Design the screw cap of a squeeze bottle that pumps titrant up a central tube. It has to hold 10 kPa in the bottle, and some suction afterwards, both at the neck and round the tube.

Measured down from the bottle's rim, the neck carries a 28 × 3 mm thread from 3.5 to 9.5 mm and a 29 mm collar at 13.6 mm. The mouth is 23.5 mm in bore for 5 mm and 26 mm outside, in soft LDPE. The tube is LDPE too, 6.5 mm outside, and runs through on the axis; it stays still while the cap is turned. Fingers close the cap with about 1,200 N mm. Dilute acids and alkalis wet the inside, and 5,000 a year are wanted.

Both seals are moulded in, so there is no liner to lose or to be attacked. PP is stiffer than the LDPE neck and tube, and resists the titrants.

A plug lip 4 mm long and 1.2 mm thick enters the mouth. It is 24 mm across at its widest, 0.5 mm over the bore, and tapers to 23 mm at its end to lead in. Round the tube, a short collar has a 6.3 mm hole, 0.2 mm under the tube. Its sealing land is only 1 mm long, so that it slips round the tube as the cap turns.

The skirt is 12.5 mm deep and stops 1.1 mm above the neck's collar. Six ribs, 0.8 mm high, give the fingers a hold. The mould parts at the skirt's edge and its threaded core unscrews, which keeps parting lines off both seals.

The model, in build123d:

```python
"""Cap."""

from build123d import *

DRAFT = 0.6
GRIP = 0.5
THREAD_D = 28
THREAD_L = 6
THREAD_START = 3.5
MOUTH_D = 23.5
CAP_D, CAP_SKIRT, CAP_TOP, CAP_RING_D, CAP_BOSS_H = 32, 12.5, 2.2, 16, 2.2
CAP_RIBS, CAP_RIB_W, CAP_RIB_H = 6, 4.5, 0.8
LIP_L, LIP_T = 4, 1.2  # plug seal in the bottle's mouth
TUBE_GRIP, TUBE_LAND = 0.2, 1  # a narrow land seals on the tube, below its yield, and slips round it as the cap turns
TUBE_D = 6.5


def turned(*points):
    """A solid about Z from (r, z) corners; a third number rounds that corner."""
    with BuildPart() as solid:
        with BuildSketch(Plane.XZ) as section:
            Polygon(*[p[:2] for p in points], align=None)
            for r, z, radius in (p for p in points if len(p) == 3):
                fillet(section.vertices().sort_by_distance((r, z, 0))[0], radius)
        revolve(axis=Axis.Z)
    return solid.part


outer, thread, ring, boss = CAP_D / 2, THREAD_D / 2, CAP_RING_D / 2, CAP_TOP + CAP_BOSS_H
hole, lip = (TUBE_D - TUBE_GRIP) / 2, (MOUTH_D + GRIP) / 2
with BuildPart() as cap:
    add(turned((thread + 0.25, -CAP_SKIRT), (outer + 0.15, -CAP_SKIRT), (outer - 0.05, CAP_TOP, 0.8),  # skirt
               (ring + 1, CAP_TOP), (ring + 0.5, CAP_TOP + 0.5), (ring - 0.5, CAP_TOP + 0.5), (ring - 1, CAP_TOP),  # raised ring
               (hole + 2.3, CAP_TOP), (hole + 1, boss), (hole + 0.4, boss), (hole, boss - 0.7), (hole, boss - 0.7 - TUBE_LAND), (hole + 0.8, 0),  # collar that seals on the tube
               (lip - LIP_T - 0.1, 0, 0.6), (lip - LIP_T, -LIP_L), (lip - GRIP, -LIP_L), (lip, 1.5 - LIP_L), (lip, 0),  # plug lip
               (thread, 0), (thread, -THREAD_START - THREAD_L)))
    # Grip ribs, and a lug at the foot of one
    with BuildSketch(Plane.XY.offset(-CAP_SKIRT)), PolarLocations(outer, CAP_RIBS):
        RectangleRounded(2 * CAP_RIB_H, CAP_RIB_W, 0.5)
    extrude(amount=CAP_SKIRT + CAP_TOP - 0.5, taper=DRAFT)
    with BuildSketch(Plane.XY.offset(-CAP_SKIRT)), Locations((outer + CAP_RIB_H, 0)):
        RectangleRounded(2.6, 2, 0.5)
    extrude(amount=3, taper=3)

result = cap.part
```
